A door closer's piston, 200,000 a year, slides 35 mm in an aluminium cylinder of 33 H6, between plugs 122 mm apart with cups 30 mm across and 7.5 mm deep, and must hold oil without a ring, from -15 to 40 °C. A pinion of 13 teeth, module 1.25, shifted by 0.3, drives it with up to 5.2 kN from an axis 22.4 mm off the cylinder's and 61 mm behind the resting head, while springs 23.2 mm across, held 128.5 mm behind that head and 125.5 mm long at rest, push it back. Ports 2 mm across on the pinion's side lie 8.5, 16 and 27.5 mm behind the resting head, the second 7.5 mm to one side and the others opposite: 10 mm before rest the second must close and the third open, the first staying open, and the head carries a 4 mm check ball, its 2 mm pin and a relief valve's 5 mm seat.

Teeth that roll under 5.2 kN need hard steel, so the piston is turned from C45 bar, its rack induction-hardened and its lands ground. Held between 32.956 and 32.97 mm, it has 0.03 to 0.06 mm of clearance. The cylinder shrinks 0.013 mm more than the steel down to -15 °C, so the tightest pair still slides.

The length is 122 - 35 = 87 mm. The springs run inside, in a 24 mm pocket bored 3 mm away from the rack. That leaves 3.3 mm under the roots, where a central pocket would leave 0.3.

The sealing land runs from 6 to 17.5 mm, which puts its edges on the second and third ports 10 mm before rest. A flat ahead of it, with a scallop on one side, keeps the first port open. Between the lands a 32.6 mm waist needs no grinding. The rack's flat runs out at the skirt and lets oil through to the springs. A 22 mm nose, 5.8 mm long, gives the valves depth inside the plug's cup.

CAD program (CadQuery, mm):

```python
"""Piston. Head face at z = 0, teeth toward +x. The rack's flat runs out at the skirt, and takes the oil back to the springs' side."""

from math import pi, radians, sqrt, tan
import cadquery as cq

BORE_D = 33
PLUG_X = 73
PLUG_L = 12
MODULE = 1.25
PRESSURE = 20
RACK_PITCH = MODULE * pi
RACK_LINE = 13.9
RACK_TOP = RACK_LINE + MODULE  # the teeth stand on a flat: 12 wide at their tips, 16 where they roll
RACK_GAPS = [(k + 0.5) * RACK_PITCH for k in range(-11, 2)]  # places along the cylinder from the pinion's axis, at rest, with a tooth of the rack over that axis
REST_X, STROKE = PLUG_L - PLUG_X, 35
PISTON_D, PISTON_L, WAIST_D, PISTON_CHAMFER = BORE_D - 0.03, -2 * REST_X - STROKE, 32.6, 0.3
LAND_FROM, LAND_TO, WAIST_TO = 6, 17.5, 70
PORT_FLAT, SCALLOP_D, SCALLOP_TO = 13, 16, 9.5  # a flat ahead of the sealing land opens the first two ports; its scallop keeps the first one open to the end
HOLLOW_D, HOLLOW_OFF, CROWN = 24, 3, 3  # the springs' pocket lies away from the rack, and leaves 1.2 tooth depths under the roots
NOSE_D, NOSE_L = 22, 5.8
CHECK_BALL = 4
CHECK_POCKET_D = 5
CHECK_SEAT_D = 2.5
CHECK_SEAT = 1.8
CHECK_LIFT = 0.8
PIN_D = 2
BALL_AT = CHECK_SEAT - sqrt(CHECK_BALL**2 - CHECK_SEAT_D**2) / 2
PIN_AT = BALL_AT - CHECK_LIFT - (CHECK_BALL + PIN_D) / 2
RELIEF_OFF = 6.4
RELIEF_BALL = 3
RELIEF_POCKET_D = 3.6
RELIEF_POCKET = 2.1
RELIEF_SEAT_D = 1.5
RELIEF_OUT_D = 2
CUP_D = 5
CUP_HOLE = 4
RELIEF_AT = sqrt(RELIEF_BALL**2 - RELIEF_SEAT_D**2) / 2 - NOSE_L
RELIEF_SPRING_AT = RELIEF_AT + 1
RELIEF_SPRING = (3.3, 0.5, 6.5, 8, RELIEF_POCKET - RELIEF_SPRING_AT)
VALVE_Y = 7.5
POINT = 0.3  # length of a twist drill's point, in diameters


def section(*points, origin=(0, 0, 0)):
    """Half the section of a round piece, as (radius, height)."""
    return cq.Workplane("XZ", origin=origin).polyline(points).close()


def drill(body, origin, *steps):
    """Cuts drilled holes upward from the origin, each with its point; each step is (diameter, depth)."""
    for d, depth in steps:
        profile = section((0, 0), (d / 2, 0), (d / 2, depth), (0, depth + POINT * d), origin=origin)
        body = body.cut(profile.revolve(360, (0, 0, 0), (0, 1, 0)))
    return body


CHECK_HOLE = [(CHECK_POCKET_D, NOSE_L + CHECK_SEAT - POINT * (CHECK_POCKET_D - CHECK_SEAT_D)), (CHECK_SEAT_D, NOSE_L + CROWN + 1)]
RELIEF_HOLE = [(CUP_D, CUP_HOLE), (RELIEF_POCKET_D, NOSE_L + RELIEF_POCKET - POINT * (RELIEF_POCKET_D - RELIEF_SPRING[0])), (RELIEF_OUT_D, NOSE_L + CROWN + 1)]

land, waist = PISTON_D / 2, WAIST_D / 2
piston = section(
    (0, -NOSE_L), (NOSE_D / 2, -NOSE_L), (NOSE_D / 2, 0), (land - PISTON_CHAMFER, 0), (land, PISTON_CHAMFER), (land, LAND_TO), (waist, LAND_TO + land - waist),
    (waist, WAIST_TO - land + waist), (land, WAIST_TO), (land, PISTON_L - PISTON_CHAMFER), (land - PISTON_CHAMFER, PISTON_L), (0, PISTON_L),
).revolve(360, (0, 0, 0), (0, 1, 0))
piston = piston.cut(cq.Workplane("XY", origin=(-HOLLOW_OFF, 0, CROWN)).circle(HOLLOW_D / 2).extrude(PISTON_L - CROWN))

half, flank = RACK_PITCH / 4, tan(radians(PRESSURE)) * MODULE
for height, start, end in ((PORT_FLAT, 0, LAND_FROM), (RACK_TOP, LAND_TO, PISTON_L)):
    flat = cq.Workplane("XY").box(land, 2 * land, end - start, centered=(False, True, False))
    piston = piston.cut(flat.translate((height, 0, start)))
gap = (
    cq.Workplane("XZ")
    .polyline([(-1.25 * MODULE, 1.25 * flank - half), (2 * MODULE, -half - 2 * flank), (2 * MODULE, half + 2 * flank), (-1.25 * MODULE, half - 1.25 * flank)])
    .close()
    .extrude(land, both=True)
)
for x in RACK_GAPS:
    piston = piston.cut(gap.translate((RACK_LINE, 0, x - REST_X)))

scallop = cq.Workplane("YZ", origin=(PORT_FLAT, -VALVE_Y, SCALLOP_TO - SCALLOP_D / 2)).circle(SCALLOP_D / 2).extrude(land - PORT_FLAT)
piston = piston.cut(scallop)
for x, steps in ((0, CHECK_HOLE), (-RELIEF_OFF, RELIEF_HOLE)):
    piston = drill(piston, (x, 0, -NOSE_L), *steps)
piston = piston.cut(cq.Workplane("XZ", origin=(0, 0, PIN_AT)).circle(PIN_D / 2).extrude(land, both=True))

result = piston
```
